- Front end of a magnetic coupling with which a rover's arm picks up tools and a sample container. The datum is its rear face; the working face lies 28 mm ahead.
- Behind it: a flat spacer, with four M4 screws on a 34 mm square.
- An 18 mm magnet reaches 10 mm into it and turns there. Two pole shoes, 20 × 10 mm with 3 mm corners, centred 14.5 mm above and below the axis, must end flush with the working face.
- A round contact jack, 11.96 mm across and 15 mm long, sits on the axis, flush with the working face. Its wires come from behind.
- The mating half has two 6 mm pins, 34 mm apart across the shoes' line, which stand out 22 mm. They take side force, twist and tilt.
- Pushes of 100 N upward or 120 N rearward, in any attitude.
- Outdoors in sand. 3 a year.

The arm never arrives exactly, so the pin holes come first. They are 6.1 mm, with mouths that open to 10 mm, and catch a pin that is 2 mm off. They are 24 mm deep, so the faces meet before the pins touch bottom. With 0.1 mm of play over 34 mm, twist stays near 0.2°.

The nose is 45 mm square, which just holds pins, shoes and screws. The thinnest wall beside the magnet's pocket is about 2 mm, and each pin's mouth ends 0.5 mm from the outside.

From behind I mill an 18 mm deep pocket for the magnet. Two windows, 0.1 mm clear all round, lead the shoes to the face. The screw heads sink 7 mm deep. Aluminium keeps the flux in the shoes. It is sawn from square bar, and the pin holes are reamed.

CAD program (OpenSCAD, mm):

```openscad
// Coupling nose.

$fn = 96;

CLEAR_M4 = 4.5;
TOOL_NOSE = [45, 28];
COUPLING_SCREWS = 34;
MAGNET = [18, 24];
MAGNET_ROOM = 24;
SHOE = [20, 10];
SHOE_R = 3;
GUIDE_PIN = [6, 32];
GUIDE_X = 17;
GUIDE_PLAY = 0.1;
GUIDE_MOUTH = 10;
CAGE_COUPLING = [60, 10];

NOSE_ROOM = 18;
JACK_D = 12;
COUPLING_R = 3;
GUIDE_DEPTH = GUIDE_PIN[1] - CAGE_COUPLING[1] + 2;
SHOE_Y = (MAGNET[0] + 1 + SHOE[1]) / 2;

eps = 0.01;


module rectangle(w, d, r) {
    offset(r = r)
        square([w - 2 * r, d - 2 * r], center = true);
}

// A flat-ended or through hole, down from the current place.
module drill(d, depth) {
    translate([0, 0, -depth])
        cylinder(d = d, h = depth + eps);
}

// A pointed bore with a chamfered mouth, down from the current place.
module guide_bore() {
    bore = GUIDE_PIN[0] + GUIDE_PLAY;
    rotate_extrude()
        polygon([
            [0, eps],
            [GUIDE_MOUTH / 2, eps],
            [GUIDE_MOUTH / 2, 0],
            [bore / 2, (bore - GUIDE_MOUTH) / 2],
            [bore / 2, -GUIDE_DEPTH],
            [0, -GUIDE_DEPTH - 0.2 * bore]
        ]);
}

// Holds the magnet between its two shoes.
module magnet_room() {
    rectangle(MAGNET_ROOM, 2 * SHOE_Y + SHOE[1] + 0.2, SHOE_R + 0.5);
}

module shoe_window() {
    rectangle(SHOE[0] + 0.2, SHOE[1] + 0.2, SHOE_R + 0.1);
}

module coupling_nose() {
    w = TOOL_NOSE[0];
    length = TOOL_NOSE[1];

    difference() {
        linear_extrude(length)
            rectangle(w, w, COUPLING_R);

        translate([0, 0, -eps])
            cylinder(d = JACK_D, h = length + 2 * eps);

        translate([0, 0, -eps])
            linear_extrude(NOSE_ROOM + eps)
                magnet_room();

        for (s = [-1, 1])
            translate([0, s * SHOE_Y, -eps])
                linear_extrude(length + 2 * eps)
                    shoe_window();

        for (x = [-1, 1], y = [-1, 1])
            translate([x * COUPLING_SCREWS / 2, y * COUPLING_SCREWS / 2, length]) {
                drill(CLEAR_M4, length + eps);
                drill(8, 7);
            }

        for (s = [-1, 1])
            translate([s * GUIDE_X, 0, length])
                guide_bore();
    }
}

coupling_nose();
```
